Two of these hang the cell under an indoor quadcopter of up to 35 g, and the aircraft stands on them. Datum: the fixing screw's axis at the frame's flat underside, z up, y away from mid-aircraft, in millimetres.

- Screw: M2 from below, head 3.8 across and 1.3 high.
- Frame: round bores, 39.3 across and 2 deep, centred at x ±24.35, y 1.35. Air jets 31 across blow down on the same centres.
- A board screw, M1.4, ends at z 0, y −4.97, and may stand slightly proud.
- Cell: 11 wide, 6.4 high, underside at z −10.1, slid in along y by hand. It may swell by 0.6 in height.
- Sponge strip: D section, 4 wide, 3 high, 10 long across the cell, centred at y −4.9. Its adhesive face is at z −1.7, and it presses with 3.4 N.

In a wall hit the cell drags each holder lengthwise with 4.5 N, shared between its two faces. Make 600 a year.

The cell must slide freely yet be gripped, so I use an open loop with a flat floor and the sponge above.

- The opening is 11.6 by 7 mm: 0.3 clear a side and 0.6 for swelling. Its edges are chamfered to spare the pouch.
- The loop is 13.6 mm wide, inside the 17.7 between the air jets. Its legs are 1 mm wide and 2 deep. Half the drag acts at the floor: 2.25 N × 6 mm / 1.3 mm³ is about 10 MPa, low for PA12.
- I powder-print it in PA12 on its side, so legs and tab bend along the layers, and tumble it.
- The tab is 1.2 mm thick. Ribs 4.2 mm apart stiffen it and clear the screw head.
- One screw can't stop rotation. Two ears, 1.2 mm high, stand in the frame's bores with 0.15 of play.
- A relief 2.4 mm across and 0.8 deep clears the board screw's tip, so the holder lies flat.

The part in build123d (millimetres):

```python
"""Battery holder. Its origin is the screw's axis on the face that bears on the frame; the loop lies toward -y."""

import math
from build123d import *

ARM = 24.35                      # rotor axes lie at (+-ARM, +-ARM): wheelbase 69
BOARD_PATTERN = 25.5             # standard whoop board pattern, turned 45 degrees
MOUNT_R = BOARD_PATTERN / math.sqrt(2)
POST_Y = 23                      # the fixing screw's axis, from mid-aircraft
FRAME_Z = 11                     # underside of the rings
RING_ID = 39.3
SEAT_D = 5
M2_CLEAR = 2.2
LEAD_IN = 0.3
LOOP_Y, LOOP_T, LOOP_W, LOOP_FLOOR, TAB_T = 19, 2, 13.6, 0.9, 1.2
WINDOW_W, WINDOW_H, WINDOW_R, WINDOW_EDGE = 11.6, 7, 1, 0.15       # passes a swollen pack
EAR_H, EAR_PLAY = 1.2, 0.15      # two ears stand inside the rings and keep the loop square
RIB_T, RIB_H, HEAD_ROOM = 0.8, 0.9, 4.2              # ribs stiffen the tab on both sides of the screw head
TIP_RELIEF_D, TIP_RELIEF_H = 2.4, 0.8                # clears the tip of the board screw above
FOAM_W, FOAM_H, FOAM_L, FOAM_Y, POCKET_WALL = 4, 3, 10, 18.1, 0.8       # D-section strip in a pocket of the top bar
FOAM_SQUEEZE = 1                 # about 3.4 N a strip, spread over 35 mm2 of the pouch; 1.9 N on a pack that is 0.4 thinner
CELL_H = 6.4
HANGING = (Align.CENTER, Align.CENTER, Align.MAX)
BAR_Z = LOOP_FLOOR + WINDOW_H
CELL_TOP = LOOP_FLOOR + CELL_H
FOAM_Z = CELL_TOP - FOAM_SQUEEZE + FOAM_H

reach, pocket, bar = POST_Y - LOOP_Y, POST_Y - FOAM_Y, FRAME_Z - BAR_Z
with BuildPart() as holder:
    with BuildSketch(Plane.XZ.offset(reach)):
        Rectangle(LOOP_W, FRAME_Z, align=(Align.CENTER, Align.MAX))
        with Locations((0, LOOP_FLOOR - FRAME_Z)):
            RectangleRounded(WINDOW_W, WINDOW_H, WINDOW_R, align=(Align.CENTER, Align.MIN), mode=Mode.SUBTRACT)
    extrude(amount=LOOP_T / 2, both=True)
    window = [e for e in holder.edges() if abs(e.center().X) < WINDOW_W / 2 + 0.1 and LOOP_FLOOR - 0.1 < e.center().Z + FRAME_Z < BAR_Z + 0.1]
    chamfer([e for e in window if abs(e.center().Y + reach) > 0.1], WINDOW_EDGE)
    with BuildSketch(Plane.YZ) as saddle:
        with Locations((-pocket, 0)):
            Rectangle(FOAM_W + 2 * POCKET_WALL, bar, align=(Align.CENTER, Align.MAX))
        chamfer(saddle.vertices().group_by(Axis.Y)[0], LEAD_IN)
    extrude(amount=FOAM_L / 2 + POCKET_WALL, both=True)
    with BuildSketch():
        Circle(SEAT_D / 2)
        Rectangle(HEAD_ROOM + 2 * RIB_T, reach, align=(Align.CENTER, Align.MAX))
    extrude(amount=-TAB_T)
    with BuildSketch(Plane.YZ.offset(HEAD_ROOM / 2), Plane.YZ.offset(-HEAD_ROOM / 2 - RIB_T)):
        Polygon((-reach, -TAB_T), (-reach, -bar), (-HEAD_ROOM / 2, -bar), (0, -TAB_T - RIB_H), (0, -TAB_T), align=None)
    extrude(amount=RIB_T)
    Cylinder(M2_CLEAR / 2, TAB_T, align=HANGING, mode=Mode.SUBTRACT)
    with Locations((0, MOUNT_R - POST_Y)):
        Cylinder(TIP_RELIEF_D / 2, TIP_RELIEF_H, align=HANGING, mode=Mode.SUBTRACT)
    with Locations((0, -pocket, FOAM_Z - FRAME_Z)):
        Box(FOAM_L, FOAM_W, bar, align=HANGING, mode=Mode.SUBTRACT)
    with BuildSketch():
        with Locations((0, -reach)):
            Rectangle(LOOP_W, LOOP_T)
        with BuildSketch(mode=Mode.PRIVATE) as bores:
            with Locations((ARM, ARM - POST_Y), (-ARM, ARM - POST_Y)):
                Circle(RING_ID / 2 - EAR_PLAY)
        add(bores.sketch, mode=Mode.INTERSECT)
    extrude(amount=EAR_H)
    chamfer([e for e in holder.edges().group_by(Axis.Z)[-1] if e.geom_type == GeomType.CIRCLE], LEAD_IN)

result = holder.part
```
